We need the inner frame of a drone's tail boom, 150 a year. Datum: x from the centre line, y aft, z from the ground.

- Two 0.45 mm shells meet at z 89 (y 270) rising to 103 (y 572). Outside half width, bottom and top: 24, 55, 121 at y 300; 20.5, 56, 116.5 at 380; 18.5, 62, 116.5 at 520; 18, 68, 123 at 572. The end is at 594.
- A battery sledge slides in to y 559: radius 12 round z 78.2, 11 round z 99.8. Its 6 mm rod, z 62.9, ends at y 406 in the sledge's 8.6 mm sleeve, which begins at y 380 and bears a 6.4 mm boss whose screw reaches up to z 72.4.
- Two 3 mm rails, x ±7.7, z 67.1, end at y 509.5.
- The tail motor stands at y 575, z 117, on four M3 at crossed 16 and 19 mm, and pulls up with 10 N. Its plug, 11 wide, lies at y 531 to 549; three 1.8 mm leads run forward.
- A fairing screw comes from below at y 500.
- The tail leg enters by 6.4 mm spigots at y 518 and 540, with 20 N.
- Cooling air leaves aft.

Rings that follow a changing hull, a motor seat and a keel make one piece only if it is printed, so it is PA12 from powder.

Five rings and an end wall, each 1.2 mm thick, hold the shells' shape. Two strips, 8 × 0.9 mm, tie them together behind the seam and give each shell edge 4 mm of glue. The rings leave 0.6 mm round the sledge and are notched for the rails; the front two also clear the rod, and its sleeve and boss as they slide through.

The motor stands on a 2.5 mm lid. This closes a cup with 1 mm walls that lines the boom's tip, so thrust spreads into the shells. A shelf ahead of it carries the plug, and a short spine takes the fairing's screw.

A keel 11 mm wide shares the leg's load between the last ring and the end wall. The front spigot has a round hole and the rear one a slot 0.8 mm longer, which absorbs print scatter. Slots of 6.8 × 2.4 mm pass the leads, and a 20 × 12 mm opening in the end wall passes air.

CAD program (CadQuery, mm):

```python
"""Boom frame. Ends in a cup that lines the tail's tip, and whose lid is the tail motor's deck."""

import math
import cadquery as cq

BOND = 0.2
SLIP = 0.35  # play of a tube or pin that is glued into a sintered seat
SPREAD = 0.8  # more room in the far seats of a pattern, for the scatter of two sintered pieces
HULL_WALL = 0.45
HULL = [  # y, half width, bottom, top, fullness above and below the seam
    (11, 53, 49.5, 156, 2, 2), (16, 53, 49.5, 156, 2, 2), (60, 52, 51, 154, 2, 2), (120, 47, 53, 147.5, 2, 2), (180, 38, 54, 137, 2.1, 2.1),
    (240, 29, 54.5, 128, 2.2, 2.1), (300, 24, 55, 121, 2.3, 2.1), (380, 20.5, 56, 116.5, 2.3, 2.1), (460, 19, 59.5, 115, 2.4, 2.3),
    (520, 18.5, 62, 116.5, 2.7, 2.6), (552, 18, 63.5, 120.5, 3, 2.6), (572, 18, 68, 123, 3, 2.4)]
TAIL_CAP = 22  # length of the rounded end
SEAM = [(-4, 103.2), (270, 88.9), (614, 105)]  # y, z of the line where the two shells meet
TAIL_MOTOR = (0, 575, 117)  # its base is sunk into the boom
TAIL_SLOT_Y = 520
DOME_SCREW, DOME_SEAT, ACCESS_D = (0, 500, 113.8), 3.2, 7  # a driver reaches the tail's screws through holes in the belly
FORMER_T, FORMER_RIM = 1.2, 4
BOOM_FORMERS = (272, 339, 412, 455, 508, 562)
BOOM_LEAD, BOOM_LEAD_LEAN, BOOM_LEAD_SLOT = (12.3, 106.9), 120, (6.8, 2.4)  # x and z of the tail motor's wires in the boom's formers
STRIP_W, STRIP_T = 8, 0.9  # lap strips behind the seam
PACK, PACK_Y, CELL_Z = (22, 146, 43.6), 407.5, 78.2  # as it stands for the full payload; CELL_Z is the lower cells' axis
SLED_R = 12
PROW_L = 5
PROW_TAPER = 2.5
RAIL_ANGLE = 35
RAIL_D = 3
ROD_Z = 62.9
ROD_FROM = 26
ROD_L = 380
TRIM_BOSS_D = 6.4
TUNNEL_X, TUNNEL_TOP, KEEL_R = 12.6, 111.4, 4.8
DECK_Z = 114
MOTOR_PLUG = (5.3, 9, 11)
TAIL_SOCKET_Y = 540
CLEAR_D = 2.4
BOSS_SPIGOTS, BOSS_SPIGOT_D, KEEL_W = (518, 540), 6.4, 11  # through the skin into the boom frame's keel
MOTOR_HOLES = [(r * math.cos(math.radians(a)), r * math.sin(math.radians(a))) for r, a in ((8, 45), (9.5, 135), (8, 225), (9.5, 315))]  # M3 on 16 and 19 mm, crossed
MOTOR_RELIEF_D = 7
TAIL_DECK_T = 2.5
TAIL_LINER = 1


def eased(rows, at):
    """The row at `at`, on smooth curves through the rows that never overshoot them."""
    k = max(i for i in range(len(rows) - 1) if i == 0 or rows[i][0] <= at)
    step = rows[k + 1][0] - rows[k][0]
    t = (at - rows[k][0]) / step

    def slope(i, c):
        p, q = ((rows[j + 1][c] - rows[j][c]) / (rows[j + 1][0] - rows[j][0]) for j in (max(i - 1, 0), min(i, len(rows) - 2)))
        return 2 * p * q / (p + q) * step if p * q > 0 else 0

    return [(1 + 2 * t) * (1 - t) ** 2 * rows[k][c] + t * (1 - t) ** 2 * slope(k, c) + t * t * (3 - 2 * t) * rows[k + 1][c] + t * t * (t - 1) * slope(k + 1, c) for c in range(1, len(rows[0]))]


def seam_z(y):
    (y0, z0), (y1, z1) = SEAM[:2] if y < SEAM[1][0] else SEAM[1:]
    return z0 + (z1 - z0) * (y - y0) / (y1 - y0)


def block(x0, x1, y0, y1, z0, z1):
    return cq.Workplane(origin=(x0, y0, z0)).box(x1 - x0, y1 - y0, z1 - z0, centered=False)


def rod(start, way, d, length):
    return cq.Workplane(cq.Plane(start, normal=way)).circle(d / 2).extrude(length)


def hull_points(y, depth, shrink=1.0, count=32):
    """Points round the fuselage at y, `depth` under its outside; `shrink` closes the tail's end."""
    half, bottom, top, above, below = eased(HULL, min(y, HULL[-1][0]))
    mid, points = seam_z(y), []
    for k in range(count):
        c, s = math.cos(2 * math.pi * k / count), math.sin(2 * math.pi * k / count)
        high, n, close = (top - mid, above, shrink**0.55) if c > 0 else (mid - bottom, below, shrink**1.1)
        r = (abs(s) ** n + abs(c) ** n) ** (-1 / n)
        points.append(cq.Vector((half - depth) * shrink * r * s, y, mid + (high - depth) * close * r * c))
    return points


def hull_wire(y, depth, shrink=1.0):
    points = hull_points(y, depth, shrink)
    return cq.Wire.assembleEdges([cq.Edge.makeSpline(points, periodic=True, parameters=list(range(len(points) + 1)))])


def hull(depth=0.0):
    """The fuselage without its root fairings, `depth` under the outside."""
    stations = [HULL[0][0] - depth, *range(30, 511, 20), 526, 540, 552, 561, 567]
    cap = [(HULL[-1][0] + (TAIL_CAP - depth) * math.sin(math.radians(a)), math.cos(math.radians(a))) for a in (0, 12, 24, 36, 48, 59, 69, 78)]
    return cq.Workplane(obj=cq.Solid.makeLoft([hull_wire(y, depth) for y in stations] + [hull_wire(y, depth, shrink) for y, shrink in cap]))


def hull_slice(y0, y1, depth=HULL_WALL + BOND):
    """A short length of the room inside the fuselage."""
    count = max(2, round((y1 - y0) / 12) + 1)
    return cq.Workplane(obj=cq.Solid.makeLoft([hull_wire(y0 + (y1 - y0) * k / (count - 1), depth) for k in range(count)]))


RAIL_X, RAIL_Z = (SLED_R + RAIL_D / 2) * math.sin(math.radians(RAIL_ANGLE)), CELL_Z - (SLED_R + RAIL_D / 2) * math.cos(math.radians(RAIL_ANGLE))
UPPER_CELL_Z = CELL_Z + PACK[2] - PACK[0]


def across(y):
    """The plane through the fuselage at y; its x and y are the aircraft's x and z, and it looks ahead."""
    return cq.Workplane("XZ", origin=(0, y, 0))


def cell_outline(y, lower, upper):
    """Round both rows of cells, at these radii; x and y are the aircraft's x and z."""
    return (
        across(y)
        .moveTo(-lower, CELL_Z)
        .threePointArc((0, CELL_Z - lower), (lower, CELL_Z))
        .lineTo(upper, UPPER_CELL_Z)
        .threePointArc((0, UPPER_CELL_Z + upper), (-upper, UPPER_CELL_Z))
        .close()
    )


def battery_way(y):
    """The room that the battery's tray slides through at y, with the notches of its rails and, as far as that reaches, of its rod."""
    way = (
        cell_outline(y + 3, TUNNEL_X, TUNNEL_TOP - UPPER_CELL_Z)
        .extrude(4)
        .pushPoints([(RAIL_X, RAIL_Z), (-RAIL_X, RAIL_Z)])
        .circle((RAIL_D + SLIP) / 2)
        .extrude(4)
    )
    if y < ROD_FROM + ROD_L:
        way = way.union(across(y + 3).moveTo(0, ROD_Z).circle(KEEL_R).extrude(4))
        way = way.union(across(y + 3).moveTo(0, ROD_Z + 5).rect(TRIM_BOSS_D + 1, 10).extrude(4))
    return way


def formers(places, strips):
    """Rings inside the skin, joined from strips[0] to strips[1] by two lap strips behind the seam."""
    depth = HULL_WALL + BOND
    slabs = cq.Workplane().pushPoints([(-60, y) for y in places]).box(120, FORMER_T, 200, centered=False)
    first, last = strips
    band = (
        cq.Workplane("YZ", origin=(-60, 0, 0))
        .polyline([(y, seam_z(y) + k * STRIP_W / 2) for y, k in ((first, -1), (last, -1), (last, 1), (first, 1))])
        .close()
        .extrude(120)
    )
    rings = hull_slice(first - 1, last + 1).intersect(band.union(slabs))
    rings = rings.cut(hull_slice(first - 2, last + 2, depth + STRIP_T).cut(slabs))
    for y in places:
        window = hull_slice(y - 1, y + FORMER_T + 1, depth + FORMER_RIM)
        if y < PACK_Y + PACK[1]:  # posts and bars round the battery's way
            posts = block(-TUNNEL_X - 3, TUNNEL_X + 3, y - 2, y + 4, 0, DECK_Z)
            bars = block(-60, 60, y - 2, y + 4, TUNNEL_TOP - 1, DECK_Z)
            window = window.cut(posts.union(bars), clean=False)
            rings = rings.cut(battery_way(y))
        for s in window.solids().vals():
            if s.Volume() > 60:
                rings = rings.cut(cq.Workplane(obj=s))
    return rings


depth, deck, (former, wall) = HULL_WALL + BOND + 0.1, TAIL_MOTOR[2], BOOM_FORMERS[-2:]
prow = PACK_Y + PACK[1] + 2  # where the keel's hollow begins to narrow; the sledge is held at its front, and its far end stays free

cup = (
    hull(depth)
    .intersect(block(-30, 30, wall + 0.5, 700, seam_z(wall) - STRIP_W, deck))
    .cut(hull(depth + TAIL_LINER).intersect(block(-30, 30, wall, 700, 0, deck - TAIL_DECK_T)))
)

keel = (  # takes the tail leg's load to two formers
    hull_slice(former + 0.5, wall + 0.5, depth)
    .intersect(block(-KEEL_W / 2, KEEL_W / 2, 0, 700, 0, CELL_Z))
    .cut(rod((0, former, CELL_Z), (0, 1, 0), 2 * TUNNEL_X + 0.2, prow - former))
    .cut(cq.Workplane(obj=cq.Solid.makeCone(TUNNEL_X + 0.1, TUNNEL_X + 0.1 - PROW_TAPER, PROW_L, cq.Vector(0, prow, CELL_Z), cq.Vector(0, 1, 0))))
    .cut(block(-20, 20, former, wall + 1, CELL_Z - SLED_R + PROW_TAPER - 0.9, 120))
)

frame = (
    formers(BOOM_FORMERS, (BOOM_FORMERS[0], wall + FORMER_T))
    .union(hull_slice(wall, wall + FORMER_T, depth + 2))
    .union(cup)
    .union(keel)
    # spine under the fairing; the screw's head is sunk in it, away from the cells
    .union(block(-4, 4, DOME_SCREW[1] - 4, TAIL_SOCKET_Y - 6, TUNNEL_TOP + 0.2, DOME_SCREW[2] + 0.9))
    # shelf for the motor's plug
    .union(block(-6, 6, TAIL_SOCKET_Y - MOTOR_PLUG[1] - 1, wall + 0.5, deck - TAIL_DECK_T - 0.3, deck))
    .union(rod(DOME_SCREW, (0, 0, 1), ACCESS_D - 1, DOME_SEAT))
    .cut(block(-20, 20, TAIL_SLOT_Y, wall + 5, deck, 140))
    .cut(rod(DOME_SCREW, (0, 0, 1), CLEAR_D, 5))
    .cut(rod(DOME_SCREW, (0, 0, -1), 4.8, 3))
)

# the hole locates the tail leg's boss, and the slot clocks it
frame = frame.cut(
    cq.Workplane(origin=(0, 0, 55))
    .moveTo(0, BOSS_SPIGOTS[0])
    .circle((BOSS_SPIGOT_D + SLIP) / 2)
    .moveTo(0, BOSS_SPIGOTS[1])
    .slot2D(SPREAD + BOSS_SPIGOT_D + SLIP, BOSS_SPIGOT_D + SLIP, 90)
    .extrude(15)
)
frame = frame.cut(across(former + 3).moveTo(*BOOM_LEAD).slot2D(*BOOM_LEAD_SLOT, BOOM_LEAD_LEAN).extrude(former - BOOM_FORMERS[0] + 4))
frame = frame.cut(across(wall + 3).moveTo(0, CELL_Z + 6).slot2D(20, 12, 90).extrude(4))  # lets the pack's cooling air through
frame = frame.cut(
    cq.Workplane(origin=TAIL_MOTOR)
    .circle(MOTOR_RELIEF_D / 2)
    .pushPoints(MOTOR_HOLES)
    .circle(3.4 / 2)
    .extrude(-TAIL_DECK_T)
)

result = frame
```
